- A small pocket on the left shoulder strap of a walking suit, for light flat things such as the wearer's card.
- It goes on the strap's straight chest part, which is 72 mm wide and 110 mm long. Distances count from the lower end of that part.
- The strap drifts sideways as it rises, outward to the wearer's left, by 0.142 mm for each mm of its length; the pocket's sides must follow its edges.
- A buckle slider is sewn to the strap's inner edge between 67 and 94 mm. Below 0 the strap begins to curve.
- Both rims that cross the strap will get a sewn-on tape 5 mm wide.
- No load beyond its contents; it is wiped clean indoors.
- 50 are needed a year.

The free straight length ends at the slider, 67 mm up. A pocket 56 mm long, centred at 31 mm, lies between 3 and 59 mm and clears both the slider and the curve below.

It does not hold a card of the usual 85.6 by 54 mm: lying, the card is 14 mm longer than the strap is wide, and upright it stands at least 30 mm out of the pocket, beside the slider. The free 67 mm leave no room for a pocket as long as the card, which takes 92 mm. With the slider moved to the very end of the straight part, 110 - 27 = 83 mm would be free, still 9 mm too few. Nor does a narrower pocket fit beside the slider: its foot reaches 13 mm in from the strap's edge and leaves 59 mm, while the card takes 54 + 2 x 3 + 2 = 62 mm with its two side seams and some play.

So no pocket on this part of the strap holds the whole card, and the choice goes to the lead engineer: either the wearer's card is set at 55 by 45 mm at most, or the pocket moves to a flat place with 92 mm of free length. No pocket is made before that is settled. Until then the model keeps the 56 mm pocket at this place on the strap, and no card size is set.

Its width is the strap's full 72 mm, so that its side seams lie along the strap's edges. A plain rectangle would run off them: over 56 mm the strap drifts 8 mm sideways. The patch is therefore a parallelogram, with each end moved 4 mm from the middle, while the two rims stay square across.

It is cut flat from 3 mm fabric with sealed edges, so the sides need no turned seam. A cutting file costs nothing to change, and fifty a year would not earn a punch. The rims stay straight, which lets the tapes be straight pieces too.

The model, in build123d:

```python
"""Shoulder pocket.

The origin is the middle of the face that lies on the strap, 31 mm above the lower end of the strap's straight part.
X runs up the strap, Y toward its inner edge, and Z away from the wearer.
"""

import math
from build123d import *

SHOULDER_W = 72
SHOULDER_DRIFT = 0.35  # sideways run of the pad for each mm that it goes back
CHEST_TILT = 24


def sin(degrees):
    return math.sin(math.radians(degrees))


POCKET_L = 56
POCKET_T = 3


def drift(run):
    """How far the chest part of the left shoulder pad moves sideways along that run."""
    return SHOULDER_DRIFT * sin(CHEST_TILT) * run


def patch_outline(length):
    """A patch that spans the chest part of the left shoulder pad."""
    lean = drift(length / 2)
    return [(-length / 2, lean - SHOULDER_W / 2), (length / 2, -lean - SHOULDER_W / 2), (length / 2, SHOULDER_W / 2 - lean), (-length / 2, SHOULDER_W / 2 + lean)]


length = POCKET_L
thickness = POCKET_T

with BuildPart() as piece:
    with BuildSketch():
        Polygon(*patch_outline(length), align=None)
    extrude(amount=thickness)

result = piece.part
```
